- Far-side support of a tilting camera cradle; a motor drives the other side.
- Datum: the tilt axis, and this piece's inner face, which bolts to the end of a cross bar.
- Bar end: 26 × 12 mm, centred 109 mm behind the axis. M3 threads 4 mm above and below the middle, and 3 mm dowels 9.5 mm above and below.
- Bearing: 6 × 19 × 6 mm, lying 4 to 10 mm outward of the inner face. It is fitted from outside, and its outer ring must be free to slide along the axis so that the two sides can't jam.
- The cradle's axle has a 9 mm shoulder that reaches the bearing from inside; the cradle turns 3 mm from the inner face, and the heads of its screws pass 1.35 mm from it.
- A soft cap with a 30 mm plug closes the outside and presses lightly on the ring.
- Load: half of 1.1 kg at three times its weight, 16 N.
- 1,500 a year.

With only 16 N at 109 mm the arm has little to carry, but sag would tilt the picture. Milled 6061 aluminium gives stiffness and a true bearing seat in one piece.

The arm is 26 mm high to match the bar, and 8 mm thick. A channel 5.5 mm deep on the inner side leaves a 2.5 mm web between two rims. Its second moment is still 7,473 mm⁴, and 16 × 109³ / (3 × 69,000 × 7,473) = 0.013 mm.

Round the axis a 44 mm boss stands 16 mm high to house bearing and cap. The seat is bored to 19.02 mm, so the outer ring slides, and its floor lies 0.5 mm beyond the bearing to leave room for that. A 16 mm hole clears the axle's shoulder. Outside, a 30 mm mouth, 6 mm deep, takes the cap.

The screws are sunk from outside. The dowel holes are 3.03 mm, so the arm slips on and off the bar. Their play lets its far end shift 0.03 × 109 / 19 = 0.17 mm up or down, much more than the sag, so the screws are tightened only when the bearing sits on the axle and in its seat, and has lined the arm up.

CAD program (CadQuery, mm):

```python
"""Idler arm."""

import cadquery as cq

CLEAR = {2: 2.4, 2.5: 2.9, 3: 3.4, 4: 4.05, 5: 5.1}  # hole for each screw
PIN_SLIP = 3.03
output_len = 11
drop_back = 14
tilt_y = -104
arm_t = 8
yoke_t = 12
yoke_h = 26
yoke_back = drop_back + arm_t - output_len
yoke_screw = 4
yoke_dowel = 9.5
idler_boss, idler_seat, idler_mouth, idler_float = 16, 4, 30, 0.5

COUNTERBORE = (6, 3.2)  # for an M3 cap screw

yoke_reach, seat_626 = yoke_back - tilt_y, 19.02  # G7: the far bearing slides along the tilt axis
yoke_screws, yoke_dowels = (
    [(yoke_reach - yoke_t / 2, y) for y in (-half, half)] for half in (yoke_screw, yoke_dowel)
)

r = 22
arm = (
    cq.Workplane("XY")
    .circle(r)
    .extrude(arm_t)
    .union(cq.Workplane("XY").box(yoke_reach, yoke_h, arm_t, centered=(False, True, False)))
)
arm = arm.edges("|Z").edges("<X").fillet(10)
arm = arm.edges("|Z and >X").fillet(2)
arm = arm.union(cq.Workplane("XY").circle(r).extrude(idler_boss))

channel_start, channel_end = 36, yoke_reach - yoke_t - 2
channel = (
    cq.Workplane("XY", origin=(channel_start, 0, 0))
    .box(channel_end - channel_start, yoke_h - 5, arm_t - 2.5, centered=(False, True, False))
    .edges("|Z")
    .fillet(4)
)
arm = arm.cut(channel)

# Bearing seat, open towards the top of the boss
for d, depth in (
    (16, idler_boss),
    (seat_626, idler_boss - idler_seat + idler_float),
    (idler_mouth, idler_boss - idler_seat - 6),
):
    arm = arm.cut(cq.Workplane("XY", origin=(0, 0, idler_boss)).circle(d / 2).extrude(-depth))

# Yoke screws and dowels
arm = (
    arm.copyWorkplane(cq.Workplane("XY", origin=(0, 0, arm_t)))
    .pushPoints(yoke_screws)
    .cboreHole(CLEAR[3], *COUNTERBORE, depth=arm_t)
)
arm = (
    arm.copyWorkplane(cq.Workplane("XY", origin=(0, 0, arm_t)))
    .pushPoints(yoke_dowels)
    .hole(PIN_SLIP, arm_t)
)

result = arm
```
